The tap changer's round housing is bolted to the transformer's cover and must come off again. The cover is only a 20 mm plate with a 400 mm hole, painted and a little warped from welding, so the housing needs a true face to sit on.

Datum: the hole's axis and the cover's top face. The housing's flange is 490 mm across and flat underneath, with sixteen 11 mm holes on a 464 mm circle, the first 11.25 degrees off the tank's long axis. M10 bolts reach 12 mm below the flange. The seal is a nitrile ring, 440 mm outside, 8 mm wide and 5 mm thick.

Hot oil presses from inside with up to 0.55 bar. No bolt hole may open a way into the tank. 120 a year.

A ring welded onto the cover gives the true face and the depth for threads. It is S235, which welds readily to the cover: 494 mm outside, 400 mm inside to match the hole, and 23 mm thick. The bolts use 12 mm of that.

The ring gasket lies in a groove, 12 mm wide and 4 mm deep. Tightening squeezes it by a fifth, and then the flanges meet metal to metal, so the bolts can't crush it. The groove's outer diameter is 440 mm, so the oil pushes the gasket against a wall.

The sixteen M10 threads lie outside the groove, with 7 mm of steel between. Their holes go right through, so the ring is welded at its bore too, to keep oil out. Pressure pulls with 8.4 kN, about 0.5 kN a bolt. The blank is plasma-cut from 25 mm plate, then turned at its bore and rim. Welding pulls it out of true, so the top is milled down to 23 mm, and the groove and the threads are cut, only after the cover's last weld, when the ring no longer moves.

CAD program (build123d, mm):

```python
"""Turret seat."""

import math
from build123d import *

EDGE_BREAK = 0.5  # at 45 degrees on the free edges of plates and flanges, for hands, cables and paint
SQUEEZED = 0.8  # what is left of a gasket's thickness
RING_T = 5
GROOVE_W = 12
GROOVE_T, THIN_GASKET_T, SEAT_GASKET_T, STEM_SEAL_T = (SQUEEZED * sheet for sheet in (RING_T, 3, 5, 5))
TURRET_RING = 428
TAP_HOLE = 400
TURRET_FLANGE = 490
TURRET_CIRCLE = 464
TURRET_BOLTS = 16
TURRET_SEAT_T = 23


def polar(r, angle):
    return r * math.cos(math.radians(angle)), r * math.sin(math.radians(angle))


def bolt_circle(circle, count, d):
    """Holes (x, y, d) astride the x axis."""
    return [(*polar(circle / 2, (k + 0.5) * 360 / count), d) for k in range(count)]


def disc(outside, bore, thickness, holes=()):
    """A disc, ring or tube on z = 0, with holes (x, y, d)."""
    with BuildPart() as part:
        with BuildSketch():
            Circle(outside / 2)
            if bore:
                Circle(bore / 2, mode=Mode.SUBTRACT)
            for d in sorted({hole[2] for hole in holes}):
                with Locations([hole[:2] for hole in holes if hole[2] == d]):
                    Circle(d / 2, mode=Mode.SUBTRACT)
        extrude(amount=thickness)
    return part.part


def dressed(blank, free=lambda middle: True, plane=Plane.XY):
    """A plate or bar with the edges broken round both its faces that lie as this plane; free tells by its middle whether an edge lies open, or in a seam."""
    with BuildPart() as part:
        add(blank)
        chamfer([edge for face in part.faces().filter_by(plane) for edge in face.outer_wire().edges() if free(edge @ 0.5)], EDGE_BREAK)
    return part.part


def grooved(blank, ring, *floors):
    """A flange with grooves for a ring gasket, each from one of these heights upward."""
    with BuildPart() as part:
        add(blank)
        for z in floors:
            with BuildSketch(Plane.XY.offset(z)):
                Circle((ring + GROOVE_W) / 2)
                Circle((ring - GROOVE_W) / 2, mode=Mode.SUBTRACT)
            extrude(amount=GROOVE_T, mode=Mode.SUBTRACT)
    return part.part


result = grooved(dressed(disc(TURRET_FLANGE + 4, TAP_HOLE, TURRET_SEAT_T, bolt_circle(TURRET_CIRCLE, TURRET_BOLTS, 10))), TURRET_RING, TURRET_SEAT_T - GROOVE_T)
```
